- Right side member of a spraying quadcopter's frame; wet with farm chemicals. 300 a year.
- Datum: rail's centre; x inward, y rearward along it, z up (mm).
- At (y, z) = (-283.9, 4.8) and (283.9, -4.8): a 56 x 48 cross beam inside, an arm hinge outside, both turned 16°, rear edge down. In their axes: M6 screws (±20, ±16), 8 mm pins (0, ±21), central 28 mm cable way.
- Outside, M4: arm hooks (-72.1, -3.9), (-68.2, 9.6), (56.7, 8.3), (52.9, -5.2); nose cover (-175.8, 28), (-194.1, 28.3).
- Inside, M4: battery guide (157, 1.9), (204.2, -6.8).
- Top, M4: load cells y -127, -83, 28, 72; cover (x -3, y 129). Cable holes: 21 mm at y -205 and 212; 16 mm at (x -2, y 262).
- Underside, M4: tank retainer y -40, 20.
- Each arm lifts 450 N, 745 mm fore or aft of datum; each load cell presses 250 N.

Everything bolts to one of four flat faces, so I take a standard box section, sawn to 632 mm and drilled in a jig. Nothing needs welding.

The section is 70 x 30 x 4 mm in 6061-T6. Its height backs the beam's tilted end almost fully. The 4 mm wall gives an M4 thread nearly six turns, so the small fittings need no nuts inside a closed box.

Bending peaks near the rear load cell: 450 x 0.640 + (450 - 250) x 0.155 = 319 N m, about 28 MPa with the small holes taken off. The 21 mm cable hole at y -205 takes most of the top wall; there 243 N m over some 8,100 mm³ gives 30 MPa. The alloy yields at about 240.

The M6 screws would squeeze the hollow box. Their holes are 6.6 mm in the outer wall but 10.1 mm in the inner one, so that a 10 mm sleeve can go in and bear on the outer wall. Anodising keeps off the chemicals.

The part in FreeCAD (millimetres):

```python
"""Right rail."""

import FreeCAD as App
import Part
from FreeCAD import Vector

SIDES = (1, -1)
FRONT, REAR = -1, 1
CLEAR = {3: 3.4, 4: 4.5, 5: 5.5, 6: 6.6, 8: 9}  # ISO 273 clearance holes
FRAME_Y, FRAME_Z = -8, 517.5
RAIL_X, RAIL_W, RAIL_H, RAIL_WALL, RAIL_L, RAIL_SLOPE = 190, 30, 70, 4, 632, 10.5
BEAM_HALF = RAIL_X - RAIL_W
BEAM_BOLTS = [(y, z) for y in (-20, 20) for z in (-16, 16)]
BEAM_INSET = 5
DUCT_D = 28
SLEEVE_D = 10
RAIL_DUCTS = {"power": (0, 212, 21), "rear": (2, 262, 16), "front": (0, -205, 21)}  # cable holes in the rails' tops: x, y, diameter
PIVOT_Y, PIVOT_Z = 285, 46.5
HINGE_PITCH = 5.5
FOOT_PIN_D = 8
FOOT_PINS = (-21, 21)
HOOK_Y = {FRONT: -82, REAR: 50}
HOOK_DROP = 46
HOOK_SCREWS = (4, 18)
CELL_S = {FRONT: -105, REAR: 50}
CELL_SCREW_GAP = 44
RETAINER_S = -10
RETAINER_SCREW_GAP = 60
GUIDE_Y = 170
GUIDE_Z = 548
GUIDE_SCREW_GAP = 48
NOSE_SIDE_SCREWS = [(-186, 513), (-204, 510)]
TOE_AT = (178, 129)
X = Vector(1, 0, 0)
Z = Vector(0, 0, 1)


def point(place, *at):
    return place.multVec(Vector(*at))


def facing(at, normal):
    return App.Placement(Vector(*at), App.Rotation(Z, normal))


def pivot(end):
    return Vector(0, FRAME_Y + end * PIVOT_Y, FRAME_Z + end * PIVOT_Z)


def pin_at(end):
    return App.Placement(pivot(end), App.Rotation(X, -HINGE_PITCH))


def beam_at(end):
    return pin_at(end) * App.Placement(Vector(0, -end * BEAM_INSET, 0), App.Rotation())


def rail_at(side):
    rail = App.Placement(Vector(0, FRAME_Y, FRAME_Z), App.Rotation(X, RAIL_SLOPE))
    return rail * App.Placement(Vector(side * (RAIL_X - RAIL_W / 2), 0, 0), App.Rotation())


def rod(place, d, low, high):
    cylinder = Part.makeCylinder(d / 2, high - low, Vector(0, 0, low))
    return cylinder.transformed(place.toMatrix())


def rail_holes(side):
    """Each hole of a side rail: its place, diameter and depth."""
    own, out, inner = rail_at(side).inverse(), X * side, side * BEAM_HALF

    def outside(p):
        return own * facing((side * RAIL_X, p.y, p.z), out)

    def inside(p):
        return own * facing((inner, p.y, p.z), out * -1)

    def top(x, y):
        return facing((x, y, RAIL_H / 2), Z)

    found = []
    for end in (FRONT, REAR):
        found += [(outside(beam_at(end).Base), DUCT_D, RAIL_W)]
        for y, z in BEAM_BOLTS:
            bolt = point(beam_at(end), 0, y, z)
            found += [(outside(bolt), CLEAR[6], RAIL_WALL), (inside(bolt), SLEEVE_D + 0.1, RAIL_WALL)]
        found += [(outside(point(beam_at(end), 0, 0, z)), FOOT_PIN_D, RAIL_WALL) for z in FOOT_PINS]
        hook_y = HOOK_Y[end] - pivot(end).y
        found += [(outside(point(pin_at(end), 0, hook_y, -end * (HOOK_DROP + y))), 4, RAIL_WALL) for y in HOOK_SCREWS]
        found += [(top(0, CELL_S[end] + k * CELL_SCREW_GAP / 2), 4, RAIL_WALL) for k in SIDES]
    found += [(top(side * (TOE_AT[0] - RAIL_X + RAIL_W / 2), TOE_AT[1]), 4, RAIL_WALL)]
    found += [(top(side * x, y), d, RAIL_WALL) for x, y, d in RAIL_DUCTS.values()]
    found += [(facing((0, RETAINER_S + k * RETAINER_SCREW_GAP / 2, -RAIL_H / 2), Z * -1), 4, RAIL_WALL) for k in SIDES]
    found += [(outside(Vector(0, y, z)), 4, RAIL_WALL) for y, z in NOSE_SIDE_SCREWS]
    found += [(inside(Vector(0, GUIDE_Y + k * GUIDE_SCREW_GAP / 2, GUIDE_Z)), 4, RAIL_WALL) for k in SIDES]
    return found


def side_rail(side):
    bore_w, bore_h = RAIL_W - 2 * RAIL_WALL, RAIL_H - 2 * RAIL_WALL
    rail = Part.makeBox(RAIL_W, RAIL_L, RAIL_H, Vector(-RAIL_W / 2, -RAIL_L / 2, -RAIL_H / 2))
    rail = rail.cut(Part.makeBox(bore_w, RAIL_L, bore_h, Vector(-bore_w / 2, -RAIL_L / 2, -bore_h / 2)))
    return rail.cut([rod(p, d, -depth, 0) for p, d, depth in rail_holes(side)])


result = side_rail(-1)
Part.show(result)
```
